All leads of an underwater drone enter its dry hull through this rear cap, which also cools the motor drivers. The datum is the hull tube's axis and rear face. The tube is 100 mm outside and 94 mm in its bore, sealed by two O-rings 90 x 2.5; M4 tie rods pass 55 mm either side of the axis.

Twelve bought fittings screw in from outside: M8 x 1, threads 8.5 mm long (one has 10), with collars 13.4 mm across that seal on a flat face. Inside, a round driver board has its back 23 mm from the datum face. It stands on four M3 pillars 10 mm long, at radius 40 and 15, 105, 195 and 285 degrees, counted anticlockwise from the tie rod on the drone's port side, as seen from inside the hull. It gives off 6 W over its middle 40 mm, through a soft pad 1.5 mm thick. The sea presses with 1.0 MPa. A zinc anode, 12 mm across and 7 mm thick, guards the metal from it; its M3 screw enters from outside at radius 55.5 and 162 degrees. 6,000 a year.

Heat, seals and twelve threads in one piece call for metal, and the hollow shape for die casting in A380. The tube's seat, the ports and their sealing face, the well's dry face and the pillars' seats are machined. As that opens pores, the cap is vacuum-impregnated before its conversion coat and paint.

The ports lie on a radius of 32 mm, 30 degrees apart. That leaves 3.2 mm between collars and keeps the middle free. Bosses behind the 6 mm plate lengthen the threads to 8.5 mm.

In the middle, a well carries sea water inward to a floor 3.5 mm thick. Its dry face is 42 mm across and ends 21.8 mm inside, so the pad is squeezed from 1.5 to 1.2 mm. At 0.16 K/W, 6 W warm the board by 1 K over the metal.

As a plain disc resting on the tube, the plate would see 1.24 x 1.0 x 48^2 / 6^2 = 79 MPa, about half the alloy's yield. The well's wall and the spigot stiffen it, while the ports weaken it, so it needs a pressure test. Four cast pads at the spigot's end carry the pillars.

CAD program (build123d, mm):

```python
"""Rear cap. z = 0 is the tube's rear face and +z points out of the hull, so the brief's angles are negative here (the anode's 198 is -162)."""

import math
from build123d import *

HULL_D = 100
HULL_BORE = 94
FLANGE, SPIGOT, SPIGOT_PLAY, SPIGOT_BORE = 6, 13, 0.1, 86
GROOVE_D = 90
GROOVE_W = 3.4
GROOVES = (1.8, 6.8)
ROD_X = 55
EAR_R = 5
ANODE_R = 55.5
ANODE_ANGLES = (-24, 198)
PORT_R = 32
PORT_M = 8
PORT_THREAD = 8.5
WELL_R = 21.5
WELL_TOP = 21.8
STACK_R = 40
STACK_ANGLES = (15, 105, 195, 285)


def both(*shapes):
    """Shapes and their mirror images across x = 0."""
    return [twin for shape in shapes for twin in (shape, shape.mirror(Plane.YZ))]


def slope(degrees):
    return math.tan(math.radians(degrees))


def polar(radius, degrees, z=0):
    return (radius * math.cos(math.radians(degrees)), radius * math.sin(math.radians(degrees)), z)


def turned(*points):
    """The outline (radius, z), revolved about z."""
    return Solid.revolve(Face(Wire.make_polygon([(r, 0, z) for r, z in points])), 360, Axis.Z)


def peg(d, tip, root, at=(0, 0), draft=0.6):
    """A round post or hole along z: d across at its tip, and wider by the draft at its root."""
    return turned((0, tip), (d / 2, tip), (d / 2 + abs(root - tip) * slope(draft), root), (0, root)).moved(Pos(at[0], at[1]))


def rod(d, z0, z1, at=(0, 0)):
    return peg(d, z0, z1, at, 0)


def drilled(d, mouth, end, at=(0, 0)):
    """A blind hole along z, with the drill's point beyond its end."""
    return turned((0, mouth), (d / 2, mouth), (d / 2, end), (0, end + math.copysign(d / 2 / slope(59), end - mouth))).moved(Pos(at[0], at[1]))


def outline(w, h, r, z, at=(0, 0)):
    """A level rectangle, with corners of radius r."""
    face = Face.make_rect(w, h, Plane((at[0], at[1], z)))
    return (face.fillet_2d(r, face.vertices()) if r else face).outer_wire()


def pad(w, h, tip, root, at=(0, 0), r=0.0, draft=0.6):
    """A rib, pad or pocket along z: w x h at its tip, and larger by the draft at its root."""
    grow = abs(root - tip) * slope(draft)
    return Solid.make_loft([outline(w, h, r, tip, at), outline(w + 2 * grow, h + 2 * grow, r and r + grow, root, at)], True)


def spigot_line(stock=0.0):
    """From the flange at z = 0 down to the spigot's end; with stock, as cast."""
    r = (HULL_BORE - SPIGOT_PLAY) / 2
    if stock:
        return [(r + stock + 0.3, -stock), (r + stock, -SPIGOT - stock)]
    line = [(r, 0)]
    for z in GROOVES:
        line += [(r, -z), (GROOVE_D / 2, -z), (GROOVE_D / 2, -z - GROOVE_W), (r, -z - GROOVE_W)]
    return [*line, (r, 1 - SPIGOT), (r - 0.6, -SPIGOT)]


def flange(stock, bore, anode):
    """A cap's flange, spigot and ears, and its anode's lug at that angle, with the flange's joint face at z = 0."""
    with BuildPart() as piece:
        add(turned((bore, FLANGE), (HULL_D / 2 - 0.2, FLANGE), (HULL_D / 2 + 0.2 * stock / FLANGE, -stock), *spigot_line(stock), (bore, -SPIGOT - stock)))
        ear = pad(30, 2 * EAR_R - 0.4, FLANGE, -stock, (ROD_X + EAR_R - 15.2, 0), EAR_R - 0.6, 2).cut(rod(HULL_BORE + 3, -5, 10))
        add([*both(ear), ear.rotate(Axis.Z, anode)])
        add(both(peg(4.4, -1, FLANGE + 1, (ROD_X, 0), 3)), mode=Mode.SUBTRACT)
    return piece.part


def anode_hole(angle):
    return rod(3, -1, FLANGE + 1, polar(ANODE_R, angle))


def rear_cap_casting(stock=0.0):
    """The rear cap without its drilled holes: its well brings water to the drivers' heat."""
    top = -WELL_TOP - stock
    with BuildPart() as cap:
        add(flange(stock, 40, ANODE_ANGLES[1]) - turned((0, -30), (SPIGOT_BORE / 2 + 0.6, -30), (SPIGOT_BORE / 2 - 0.8, 0), (0, 0)))
        add(turned((0, top), (WELL_R - 0.5, top), (WELL_R - 0.5, -WELL_TOP), (WELL_R + 0.3, -1), (WELL_R + 1.3, 0), (45, 0), (45, FLANGE), (WELL_R - 1.5, FLANGE),
                   (WELL_R - 3, FLANGE - 2), (WELL_R - 4.2, 5 - WELL_TOP), (WELL_R - 5.7, 3.5 - WELL_TOP), (0, 3.5 - WELL_TOP)))
        if stock:  # a ring of stock where the ports' O-rings lie
            add(turned((PORT_R - 8, FLANGE - 1), (PORT_R - 7.5, FLANGE + stock), (PORT_R + 7.5, FLANGE + stock), (PORT_R + 8, FLANGE - 1)))
        add([peg(PORT_M + 4, FLANGE - PORT_THREAD, 1, polar(PORT_R, a), 5) for a in range(0, 360, 30)])  # bosses for a full diameter of thread
        tip = 6.8 - 2 * stock * slope(1.5)
        add([pad(tip + 3, tip, -SPIGOT - stock, 1, (STACK_R + 1.5, 0), tip / 2 - 0.4, 1.5).moved(Rot(0, 0, -a)) & rod(GROOVE_D - 1, -20, 5) for a in STACK_ANGLES])
    return cap.part


with BuildPart() as cap:
    add(rear_cap_casting())
    add([rod(PORT_M, FLANGE - PORT_THREAD - 1, FLANGE + 1, polar(PORT_R, a)) for a in range(0, 360, 30)], mode=Mode.SUBTRACT)
    add(anode_hole(ANODE_ANGLES[1]), mode=Mode.SUBTRACT)
    for a in STACK_ANGLES:
        add([rod(3, -SPIGOT - 1, -SPIGOT + 7, polar(STACK_R, -a)), drilled(2.5, -SPIGOT, -SPIGOT + 9, polar(STACK_R, -a))], mode=Mode.SUBTRACT)

result = cap.part
```
